Design the stationary foot of a robot arm. The datum is the upright first axis, at the steel plate below. The plate has four M10 threads, 112 mm behind and 30 mm ahead of the axis, 110 mm to each side, and in line with them two 6 mm dowels, 80 mm behind on the left and level on the right. The first reducer sits 170 mm up: 110 mm spigot, 142 mm flange, twelve M6 screws on a 128 mm circle. A ring turning 2 mm above has a 4 mm gauge hole, at zero 85 mm to the right. A 16 mm stop pin, 85 mm behind, takes 3.5 kN sideways, 14 mm above the face. A 168 x 110 mm connector plate closes a 136 x 78 mm opening 168 mm behind, centred 100 mm up. Six M4 screws hold it, at mid-width and 76 mm to each side, 47 mm above and below its centre. Leads loop inside. Twist and tilt each reach 300 N m. 50 a year.

A tall hollow body with a few accurate faces suits a sand casting in A356. One core forms the inside, and the open underside supports it and leaves room for the leads. The plan is round at the front, at 99 mm radius, and square at the back, where the connector plate needs a flat.

The twist is light work for the shell: away from the opening, 300 N m gives about 0.5 MPa in the 6 mm wall. Metal goes where screws pull. The top is 12 mm thick, two diameters for the M6 threads, and the sole is 16 mm under the M10 heads.

The stop pin needs depth against its 14 mm lever, so a boss 36 mm across reaches 36 mm down from the top face. Sole, top and connector face are milled. A 4 mm hole in the top takes a gauge pin for setting the axis's zero.

The model, in CadQuery:

```python
"""Foot."""

import math
import cadquery as cq

ZERO_PIN, ZERO_DEEP = 4, 8  # at the axis's zero a gauge pin passes the ring's hole and enters this one
CLEAR = {3: 3.4, 4: 4.5, 5: 5.5, 6: 6.6, 8: 9, 10: 11}
LEAD_IN = 0.5
DRAFT, CAST_STOCK = 1.5, 2.5
J1_SPIGOT_D, J1_CASE_PCD, J1_CASE_N, J1_CASE_M = 110, 128, 12, 6
FOOT_H, FOOT_R, FOOT_TAIL, FOOT_WALL, FOOT_TOP_T = 170, 99, 168, 6, 12
SOLE_T, SOLE_HALF, SOLE_X, SOLE_STEP = 16, 122, (-128, 46), 101
FOOT_BOLTS = [(x, y) for x in (-112, 30) for y in (-110, 110)]
FOOT_DOWELS = [(-80, 110), (0, -110)]
PLUG_Z = 100
PLUG_WINDOW = (136, 78)
PLUG_PLATE_SCREWS = [(u, v) for u in (-76, 0, 76) for v in (-47, 47)]
J1_STOP_R = 85
J1_STOP_PIN = (16, 60)
J1_STOP_BOSS = (36, 36)


def drill_point(d):
    return d / 2 / math.tan(math.radians(70))


def turned(profile, origin):
    """Revolves a half section of (diameter, z) about z."""
    return (
        cq.Workplane("XZ", origin=origin)
        .polyline([(d / 2, z) for d, z in profile])
        .close()
        .revolve(360, (0, 0, 0), (0, 1, 0))
    )


PLUG_FACE = cq.Workplane(cq.Plane(origin=(-FOOT_TAIL, 0, PLUG_Z), xDir=(0, -1, 0), normal=(-1, 0, 0)))  # y is up
TOP = cq.Workplane("XY", origin=(0, 0, FOOT_H))
SOLE = cq.Workplane("XY")
J1_FOOT_STOP, J1_ZERO = (-J1_STOP_R, 0, FOOT_H), (0, -J1_STOP_R, FOOT_H)


def foot_plan(inset, z):
    r, tail, corner = FOOT_R - inset, FOOT_TAIL + 5 - inset, 10
    return (
        cq.Workplane("XY", origin=(0, 0, z))
        .moveTo(0, -r)
        .threePointArc((r, 0), (0, r))
        .lineTo(corner - tail, r)
        .tangentArcPoint((-tail, r - corner), relative=False)
        .lineTo(-tail, corner - r)
        .tangentArcPoint((corner - tail, -r), relative=False)
        .close()
    )


def foot_skin(stock):
    """The casting's outside, with stock on the sole and the top."""
    outline = cq.Sketch().rect(SOLE_X[1] - SOLE_X[0], 2 * SOLE_HALF).vertices().fillet(14)
    sole = (
        cq.Workplane("XY", origin=(sum(SOLE_X) / 2, 0, -stock))
        .placeSketch(outline)
        .extrude(SOLE_T + 2 + stock, taper=DRAFT)
    )
    return foot_plan(0, -stock).extrude(FOOT_H + 2 * stock, taper=1.1).union(sole)


def foot_room(stock):
    room = (
        foot_plan(FOOT_WALL, -stock)
        .extrude(FOOT_H - FOOT_TOP_T + stock, taper=1.1)
        .faces(">Z")
        .edges()
        .fillet(5)
    )
    tail_wall = cq.Workplane("XY").box(16, 2 * FOOT_R, FOOT_H + 9, centered=(False, True, False))
    spigot = cq.Workplane("XY", origin=(0, 0, FOOT_H / 2)).circle(J1_SPIGOT_D / 2 - stock).extrude(FOOT_H / 2 + stock)
    d, depth = J1_STOP_BOSS
    boss = (
        turned([(0, -depth), (d - 2, -depth), (d, -FOOT_TOP_T), (0, -FOOT_TOP_T)], J1_FOOT_STOP)
        .faces("<Z")
        .edges()
        .fillet(3)
    )
    return room.cut(tail_wall.translate((-FOOT_TAIL - 9, 0, -9))).union(spigot).cut(boss)


stock = CAST_STOCK
foot = foot_skin(stock).cut(foot_room(stock))

# machined tail, sole and top
foot = foot.intersect(
    cq.Workplane("XY")
    .box(FOOT_TAIL + 2 * FOOT_R, 4 * FOOT_R, FOOT_H, centered=(False, True, False))
    .translate((-FOOT_TAIL, 0, 0))
)
step_x, step_y = (FOOT_R - FOOT_TAIL) / 2, (SOLE_STEP + 2 * FOOT_R) / 2
foot = foot.cut(
    cq.Workplane("XY", origin=(0, 0, SOLE_T))
    .pushPoints([(step_x, -step_y), (step_x, step_y)])
    .rect(FOOT_TAIL + FOOT_R, 2 * FOOT_R - SOLE_STEP)
    .extrude(SOLE_T)
)

# gear seat with a lead-in, and the gauge pin's hole
d, depth = J1_SPIGOT_D, FOOT_TOP_T + 1
foot = foot.cut(turned([(0, 0), (d + 2 * LEAD_IN, 0), (d, -LEAD_IN), (d, -depth), (0, -depth)], (0, 0, FOOT_H)))
foot = foot.cut(
    turned([(0, 0), (ZERO_PIN, 0), (ZERO_PIN, -ZERO_DEEP), (0, -ZERO_DEEP - drill_point(ZERO_PIN))], J1_ZERO)
)

foot = (
    foot.copyWorkplane(TOP)
    .polarArray(J1_CASE_PCD / 2, 180 / J1_CASE_N, 360, J1_CASE_N)
    .circle(J1_CASE_M / 2)
    .cutBlind(-FOOT_TOP_T - 1)
    .copyWorkplane(TOP)
    .pushPoints([(-J1_STOP_R, 0)])
    .circle(J1_STOP_PIN[0] / 2)
    .cutBlind(-J1_STOP_PIN[1])
    .copyWorkplane(SOLE)
    .pushPoints(FOOT_BOLTS)
    .circle(CLEAR[10] / 2)
    .cutBlind(SOLE_T)
    .copyWorkplane(SOLE)
    .pushPoints(FOOT_DOWELS)
    .circle(6 / 2)
    .cutBlind(SOLE_T)
)

# plug window and its plate's screws
window = cq.Sketch().rect(*PLUG_WINDOW).vertices().fillet(10)
foot = (
    foot.copyWorkplane(PLUG_FACE)
    .placeSketch(window)
    .cutBlind(-14)
    .copyWorkplane(PLUG_FACE)
    .pushPoints(PLUG_PLATE_SCREWS)
    .circle(4 / 2)
    .cutBlind(-14)
)

result = foot
```
